A gear shaft in a prosthetic hand must pass its load to a locking spring through a small arm, which is the part wanted here. The shaft has a 3.012 mm ground shank above a shoulder, and a turning disc lies 3.9 mm above that shoulder. The spring's two ends lie parallel to a line from the axis, one on each side. Their inner faces are 1.2 mm from that line, they span 4.5 to 6.2 mm from the axis, and they lie 0.4 to 3.5 mm above the shoulder. The coil outside them has an inner radius of 8.2 mm. The torque is 100 N mm in both directions, with a knock at each reversal. 800 are made yearly.

A flat profile does this job, so the cam is laser-cut from 4 mm C45 plate and ground to 3.8 mm. That covers the full height of both spring ends and leaves 0.1 mm under the disc.

The lug is 1.8 mm wide, with 0.3 mm to either spring end, and reaches 7.9 mm, just inside the coil. Its flanks are straight where the ends bear. Strength is no issue: 19 N at 5.4 mm radius gives about 15 MPa at its root. Wear from the knocks is, so the part is hardened.

The hub is 6 mm across with a 3 mm bore. Pressed on the shank with 0.012 mm of interference, it sees about 500 MPa of hoop stress, which hardened C45 carries, and holds many times the 100 N mm without a key. Grinding the bore after hardening keeps that fit. Radii of 1.2 mm join lug and hub.

The part in build123d (millimetres):

```python
"""Lock cam. Its lug lies between the spring's tangs: a load spreads them, and the coil grips the drum."""

import math
from build123d import *

LEAD, FINE_LEAD = 0.3, 0.2  # lead-in chamfers
LOCK_H = 3.8
LOCK_LUG = 1.8
LOCK_HUB = 3
SUN_SHANK = 3


def polar(r, angle, centre=(0, 0)):
    return centre[0] + r * math.cos(math.radians(angle)), centre[1] + r * math.sin(math.radians(angle))


def bearing_to(a, b):
    """The direction from a to b."""
    return math.degrees(math.atan2(b[1] - a[1], b[0] - a[0]))


def rel(point, origin):
    return point[0] - origin[0], point[1] - origin[1], *point[2:]


def belt(circles, origin=(0, 0), grow=0.0):
    """The face inside a belt that is laid round the circles."""
    circles = [(*rel(c[:2], origin), c[2] + grow) for c in circles]
    ways = [bearing_to(a, b) - math.degrees(math.asin((b[2] - a[2]) / math.dist(a[:2], b[:2]))) for a, b in zip(circles, circles[1:] + circles[:1])]
    with BuildSketch() as sketch:
        with BuildLine():
            for k, (x, y, r) in enumerate(circles):
                come, go, after = ways[k - 1], ways[k], circles[(k + 1) % len(circles)]
                turn = (go - come) % 360 if r > 0 else -((come - go) % 360)
                ThreePointArc(*(polar(r, come + turn * part - 90, (x, y)) for part in (0, 0.5, 1)))
                Line(polar(r, go - 90, (x, y)), polar(after[2], go - 90, after))
        make_face()
    return sketch.sketch


def half_section(points):
    with BuildSketch(Plane.XZ) as sketch:
        Polygon(*points, align=None)
    return sketch.sketch


def bore(d, low, high, below=LEAD, above=LEAD):
    """A hole from low to high with a lead-in at its mouths."""
    wall = [*([(d / 2 + below, low)] if below else []), (d / 2, low + below), (d / 2, high - above), *([(d / 2 + above, high)] if above else [])]
    with BuildPart() as hole:
        revolve(half_section([(0, low), *wall, (0, high)]), Axis.Z)
    return hole.part


LOCK_CAM = [(0, 0, LOCK_HUB), (3.7, -LOCK_LUG / 2 - 1.2, -1.2), (7, 0, LOCK_LUG / 2), (3.7, LOCK_LUG / 2 + 1.2, -1.2)]

with BuildPart() as cam:
    extrude(belt(LOCK_CAM), amount=LOCK_H)
    add(bore(SUN_SHANK, 0, LOCK_H, FINE_LEAD, FINE_LEAD), mode=Mode.SUBTRACT)

result = cam.part
```
